- Carries the motor of a small centrifuge, 10,000 rpm, on rubber mounts.
- Datum: the spin axis, and the deck as z 0.
- Below: three rubber mounts, 8 mm in diameter and 8 mm high, with M3 threads on a 44 mm circle at 15°, 135° and 255°.
- Above: a motor 30 mm in diameter with three M2 threads in its underside on an 18 mm circle at 75°, 195° and 315°. Its face must stand at z 10.
- The motor's cable comes up through the deck on the axis, in a bushing whose collar is 17 mm in diameter and stands 3 mm above the deck.
- The rotor's buckets hang down to z 14 at 24 mm from the axis, and pass over the mounts' screws.
- A guard ring of 100 mm inner diameter stands around it.
- Worst push: 10 N down at 24 mm from the axis, when a tube is loaded.
- One in each analyzer, 100 a year.

The mounts end at z 8 and the motor starts at z 10, so a 2 mm plate fills the gap. It is a plain disc of DC01, laser-cut and zinc plated, with no bend and no machining.

At 56 mm diameter it leaves 4.3 mm of metal outside the mounts' holes and stays 22 mm clear of the guard. A 10 mm hole in the middle passes the cable.

The motor's screws come from below, and their 2 mm heads fit in the 8 mm under the plate, 3 mm above the bushing's collar. They lie midway between the mounts, and are driven before the plate goes in.

The loading push acts 24 mm out, but the sides of the mounts' triangle lie only 11 mm from the axis. The plate would tip if it just rested there. It is therefore screwed to all three mounts, and the one farthest from the push holds it down in tension. These screws have button heads, which end at z 11.65 and so stay 2 mm under the swinging buckets.

The model, in FreeCAD:

```python
"""Spin plate."""

import math
import FreeCAD as App
import Part
from FreeCAD import Vector

SHEET = 2
DAMPER_H = 8
DAMPER_PCD = 44
SPIN_PCD = 18
PLUG_WAY = 10
CLEARANCE = {2: 2.4, 2.5: 2.9, 3: 3.4, 4: 4.5, 5: 5.5, 6: 6.6}


def at_z(z, spots):
    return [Vector(x, y, z) for x, y in spots]


def circle(pcd, count, start=0, about=(0, 0)):
    angles = [math.radians(start + 360 * k / count) for k in range(count)]
    return [(about[0] + pcd / 2 * math.cos(a), about[1] + pcd / 2 * math.sin(a)) for a in angles]


def drilled(places, d, depth):
    return [Part.makeCylinder(d / 2, depth, place) for place in places]


DAMPER_SCREWS = at_z(DAMPER_H, circle(DAMPER_PCD, 3, 15))
SPIN_MOTOR_SCREWS = at_z(DAMPER_H, circle(SPIN_PCD, 3, 75))

plate = Part.makeCylinder(DAMPER_PCD / 2 + 6, SHEET, Vector(0, 0, DAMPER_H))
plate = plate.cut(Part.makeCylinder(PLUG_WAY / 2, SHEET, Vector(0, 0, DAMPER_H)))
for hole in drilled(DAMPER_SCREWS, CLEARANCE[3], SHEET) + drilled(SPIN_MOTOR_SCREWS, CLEARANCE[2], SHEET):
    plate = plate.cut(hole)

result = plate
Part.show(result)
```
